A rotor is held down on its centrifuge spindle by a long screw, and you're designing its shank. Zero is the underside of the rotor's two drive pins, whose inner ends are 10.8 mm apart; the shank passes between them.

The spindle's 5/16-18 UNC thread begins at −2.4 mm. If the rotor is wrongly seated it rides 7.6 mm high, and the thread must not catch then. Upwards, the shank runs through a lid knob with an 8.1 mm bore from 58 to 94.5 mm. A hand knob sits on top, on disc springs with an 8.2 mm bore that fill the gap between the knobs: its 8 mm socket goes from 98.8 to 114.8 mm, and a 4 mm cross pin fixes it at 105.8 mm.

As it is unscrewed, the shank should rise 8 mm in all and then stay captive in the lid knob, by a 2.5 mm cross pin. Tension is 1.5 kN. It gets wet and is steamed at 121 °C. Plan for 600 a year.

I start at the tip. It must enter the spindle's thread by less than 7.6 mm, so that a badly seated rotor can't be screwed down. Ending at −8 mm gives 5.6 mm, or four turns.

The top stops at 113.8 mm, 1 mm short of the socket's end, so the length is 121.8 mm. The diameter is 7.938 mm throughout, the thread's own outside size: ground bar then needs only threading, 1 mm chamfers and two cross holes, and it slides in the 8.1 mm bore as it comes.

The 4 mm hole for the hand knob's pin leaves the weakest section, 19 mm²: 1,500 / 19 = 79 MPa. That is easy for 17-4PH, which also resists the wet. The 2.5 mm hole for the keeper pin is centred at 48.75 mm, so the pin's upper side meets the lid knob's end after 8 mm of lift.

The model, in build123d:

```python
"""Stem. Z = 0 is 61.5 mm above the underside of the drive pins. DRIVE_PIN_Z, the pins' middle, counts from the rotor's foot, which is HEIGHT below Z = 0."""

from build123d import *

HEIGHT = 140
DRIVE_PIN_D = 3
DRIVE_PIN_Z = 80
LID_TOP = 18
KNOB_H = 11
KNOB_TIP = -3.5
WASHER_T = 4
STEM_D = 7.938
STEM_LIFT = 8
STEM_EDGE = 1
STEM_PAST = 8  # from the underside of the drive pins down to the tip
DISC_T = 0.9
DISC_H = 1.25
GRIP_SOCKET = 16
KNOB_PIN_D = 4
KNOB_PIN_UP = 7
KEEPER_D = 2.5
KNOB_SEAT = LID_TOP + WASHER_T
KNOB_TOP = KNOB_SEAT + KNOB_H
GRIP_SEAT = KNOB_TOP + 2 * (DISC_H + DISC_T)
STEM_TIP = DRIVE_PIN_Z - DRIVE_PIN_D / 2 - STEM_PAST - HEIGHT
STEM_TOP = GRIP_SEAT + GRIP_SOCKET - 1
KNOB_PIN_Z = GRIP_SEAT + KNOB_PIN_UP
KEEPER_Z = KNOB_TIP - STEM_LIFT - KEEPER_D / 2
STANDING = (Align.CENTER, Align.CENTER, Align.MIN)
ACROSS = Rot(0, 90, 0)

with BuildPart() as stem:
    with Locations((0, 0, STEM_TIP)):
        Cylinder(STEM_D / 2, STEM_TOP - STEM_TIP, align=STANDING)
    chamfer(stem.edges().filter_by(GeomType.CIRCLE), STEM_EDGE)
    for d, z in ((KNOB_PIN_D, KNOB_PIN_Z), (KEEPER_D, KEEPER_Z)):
        with Locations(Pos(0, 0, z) * ACROSS):
            Hole(d / 2)

result = stem.part
```
